This piece holds a needle valve to an instrument's front panel and guides its stainless needle; with three valves in each instrument, 600 are needed a year. Measured from the panel's front face, the panel is 3.04 mm thick with a 16.5 mm hole, and the valve body behind it has an M16 x 1 thread down to 12.5 mm; the shut needle has an M8 x 1 thread from 14 mm behind to 2 mm in front, a 5.96 mm stem ahead of that, and a 9.8 mm collar whose front face, 14 mm behind, must be stopped after 3 mm of opening. A hand knob with a 16 mm hub starts 36 mm in front when shut, a gauge's rim stands 25.6 mm from the axis, and the joint with the body is thread-locked, so it has to be undone from the front with a spanner.

One turned brass piece clamps the valve, carries the needle's thread and limits its lift. C360 cuts clean threads and runs against the stainless needle without galling. It is nickel plated, as it shows on the front.

The 30 mm flange, 4 mm thick, covers the 16.5 mm hole by 6.7 mm all round. Its M16 x 1 stud is 11 mm long, which puts about 8 mm into the body. The stud's end face is also the stop: the needle's collar, 14 mm back when shut, meets it after exactly 3 mm. The 2 mm thread relief under the flange lies within the panel's thickness.

The inner M8 thread runs 8 mm past the panel's face, so the needle's thread has room to rise. Beyond it an 18 mm long bore of 6.1 mm steadies the stem, so a sideways push on the knob hardly tilts the cone.

The neck ends at 28 mm, 8 mm short of the knob. Two flats, 14 mm across and 7 mm long, take the spanner.

The part in CadQuery (millimetres):

```python
"""Panel bonnet."""

import cadquery as cq
from math import radians, tan

POINT = tan(radians(20)) / 2  # length of a 140 degree drill point, in diameters
STUD_D, STUD_PITCH, STUD_END = 16, 1, -11
BONNET_D, BONNET_NECK = 30, 17
TAP_D, TAP_PITCH, TAP_END = 8, 1, 8
BONNET_GUIDE, BONNET_AF, BONNET_FLAT_L = 6.1, 14, 7  # bore that steadies the stem; spanner flats

flange, top = 4, 28

bonnet = (
    cq.Workplane("XY")
    .circle(BONNET_D / 2).extrude(flange)
    .union(cq.Workplane("XY").circle(BONNET_NECK / 2).extrude(top))
    .edges("%CIRCLE and (not <Z)").fillet(2)
)

flats = (
    cq.Workplane("XY", origin=(0, 0, top))
    .pushPoints([(0, s * (BONNET_AF + BONNET_NECK) / 2) for s in (-1, 1)])
    .box(BONNET_NECK, BONNET_NECK, 2 * BONNET_FLAT_L)
)

# A male thread with a relief of two pitches at its shoulder and a chamfered tip.
root = STUD_D - 1.5 * STUD_PITCH
stud = (
    cq.Workplane("XZ")
    .polyline([
        (0, 0),
        (root / 2, 0),
        (root / 2, -2 * STUD_PITCH),
        (STUD_D / 2, -2 * STUD_PITCH),
        (STUD_D / 2, STUD_END + 0.75 * STUD_PITCH),
        (root / 2, STUD_END),
        (0, STUD_END),
    ])
    .close()
    .revolve(360, (0, 0, 0), (0, 1, 0))
)

guide = (
    cq.Workplane("XY", origin=(0, 0, STUD_END))
    .circle(BONNET_GUIDE / 2).extrude(top - STUD_END)
)

core = TAP_D - TAP_PITCH
drill_end = TAP_END + 1.6 * TAP_PITCH
tap = (
    cq.Workplane("XZ")
    .polyline([
        (0, STUD_END),
        (TAP_D / 2, STUD_END),
        (TAP_D / 2, TAP_END),
        (core / 2, TAP_END),
        (core / 2, drill_end),
        (0, drill_end + POINT * core),
    ])
    .close()
    .revolve(360, (0, 0, 0), (0, 1, 0))
)

result = bonnet.cut(flats).union(stud).cut(guide).cut(tap)
```
